- Swings up through 90° under an open cardboard case, presses one long bottom flap shut, and then carries half the case while it is filled.
- The case is 366 × 276 mm outside; the flap is 360 mm long and 135 mm deep.
- Datum: the middle of the shoe's top face, level with the bed onto which the case is later pushed, lengthwise. It lies 65 mm from the case's centre line.
- The swinging arm ends in a stainless flange, 52 mm across the case and 49.5 mm along it. It is flat but for the last 11 mm at one end, where it bends down into the arm. The flange is centred below the datum, its top 4.76 mm down.
- A thin blade works along the centre line and reaches to 45 mm from the datum.
- The bed's ramps start 196 mm from the datum.
- Load: a 10 kg case, at worst all on one end of one shoe.
- 80 a year.

The case slides along this part, so it must be smooth, hard and free of corners. A flat 304 plate, laser cut, polished and welded to the arm's flange, can meet that without any screw heads in the card's way.

The flange's height fixes the thickness at 4.76 mm. The width is 52 mm, the same as the flange, which leaves 19 mm to the blade. The length is 240 mm, two thirds of the flap, so the flap closes flat, and the shoe still ends well before the ramps. Corners of 12 mm radius keep it from digging into the board. The top edge has a radius of 1.5 mm all round, polished like the face. Its long side nearer the centre line meets the flap first and scrapes along it, and the case later slides off one end, so a square edge would score the board.

One end stands out 95 mm from the flange, and the other 106 mm from where the bend begins. With the whole 98 N there, bending is 10.4 N m on 52 × 4.76² / 6 = 196 mm³, less 2 mm³ for the rounded edge, or 54 MPa. That is far below the steel's yield, so no rib is needed.

The model, in build123d:

```python
"""Folder shoe."""

from build123d import *

def pair(distance, middle=0):
    return middle - distance / 2, middle + distance / 2


T5 = 4.76
FOLDER_W = 52
SHOE_L = 240


def plan(span, width, radius, z):
    """A rounded outline at height z, over a span of x and centred on y = 0."""
    with BuildSketch(Plane.XY.offset(z), mode=Mode.PRIVATE) as section:
        with Locations((sum(span) / 2, 0)):
            if radius < width / 2:
                RectangleRounded(span[1] - span[0], width, radius)
            elif span[1] - span[0] > width:
                SlotOverall(span[1] - span[0], width)
            else:
                Circle(width / 2)
    return section.sketch


with BuildPart() as shoe:
    extrude(plan(pair(FOLDER_W), SHOE_L, 12, -T5), amount=T5)
    fillet(shoe.edges().group_by(Axis.Z)[-1], 1.5)  # the board scrapes along this edge

result = shoe.part
```
